This is the left outer side of a benchtop oven's cabinet, 400 mm deep. Take the cabinet's front edge and the underside of its base as datum. The frame's side stands 1.7 mm inside the cabinet's outer face, and the front plate 8 mm behind the front edge. The top sheet's underside is 558.8 mm up and has to be joined to this side along the corner; the frame's top flanges stop 19 mm short of the outer face to leave room.

Eight 4.2 mm tapping screws hold the side to the frame: at depths of 24 and 384 mm, at heights of 64, 276 and 488 mm; and at depths of 124 and 284 mm, 16 mm up. Hands touch the front edge, and the 4.6 kg door comes to rest against it when swung fully open. Yearly need: 800.

A flat side with one joint and one exposed edge suits 1.2 mm steel sheet, laser cut, bent and painted. It leaves 0.5 mm of play to the frame for paint and bending errors.

At the top, an 18 mm flange turns inward under the top sheet, so the two can be spot welded. It ends 1 mm short of the frame's flanges.

The front edge is folded back on itself as an open hem. That gives hands a round nose instead of a cut edge, and doubles the metal where the door lands. The folded leg ends 0.5 mm in front of the front plate. The hem stops 4 mm below the cabinet's top, just under the start of the flange's bend, so the two folds don't meet.

The screw holes are 4.8 mm, which gives the 4.2 mm screws 0.6 mm to find their pilots.

CAD program (CadQuery, mm):

```python
"""Wrapper left."""

import cadquery as cq

SHEET = 1.2
BEND_R = 1.5
TAPPING_CLEAR = 4.8
DEPTH = 400
HEIGHT = 560
RECESS = 8  # the front plate lies behind the wrapper's hem
WRAPPER_PLAY = 0.5  # between the wrapper and what it covers, at each side, the top and the hems; room for paint and bending
HEM_R, HEM_NOTCH = 0.65, 4
WRAPPER_LAP = 18  # top and sides are three sheets, lapped and spot welded at the corners
FOOT_H = 12
FRONT_SCREWS = [(RECESS + 16, z) for z in (76, 288, 500)]  # y, z on each side; so far under the top corners the sides spring in by their play
BACK_SCREWS = [(DEPTH - 16, z) for _, z in FRONT_SCREWS]
BASE_SCREWS = [(y, 28) for y in (124, 284)]
WRAPPER_SCREWS = FRONT_SCREWS + BACK_SCREWS + BASE_SCREWS

HEM_NOSE = HEM_R + SHEET


def hem():
    """The wrapper's front edge, folded back inside to just short of the front plate."""
    end = RECESS - WRAPPER_PLAY
    return (
        cq.Workplane("XY")
        .moveTo(0, end)
        .lineTo(0, HEM_NOSE)
        .tangentArcPoint((2 * HEM_NOSE, 0))
        .lineTo(2 * HEM_NOSE, end)
        .lineTo(2 * HEM_NOSE - SHEET, end)
        .lineTo(2 * HEM_NOSE - SHEET, HEM_NOSE)
        .tangentArcPoint((-2 * HEM_R, 0))
        .lineTo(SHEET, end)
        .close()
        .extrude(HEIGHT - HEM_NOTCH)
    )


def make_wrapper_left():
    top = HEIGHT - SHEET
    outer_r = BEND_R + SHEET
    sheet = (
        cq.Workplane("XZ", origin=(0, HEM_NOSE, 0))
        .moveTo(0, 0)
        .lineTo(0, top - outer_r)
        .tangentArcPoint((outer_r, outer_r))
        .lineTo(WRAPPER_LAP, top)
        .lineTo(WRAPPER_LAP, top - SHEET)
        .lineTo(outer_r, top - SHEET)
        .tangentArcPoint((-BEND_R, -BEND_R))
        .lineTo(SHEET, 0)
        .close()
        .extrude(-(DEPTH - HEM_NOSE))
    )
    holes = (
        cq.Workplane("YZ")
        .pushPoints([(y, z - FOOT_H) for y, z in WRAPPER_SCREWS])
        .circle(TAPPING_CLEAR / 2)
        .extrude(SHEET)
    )
    return sheet.union(hem()).cut(holes)


result = make_wrapper_left()
```
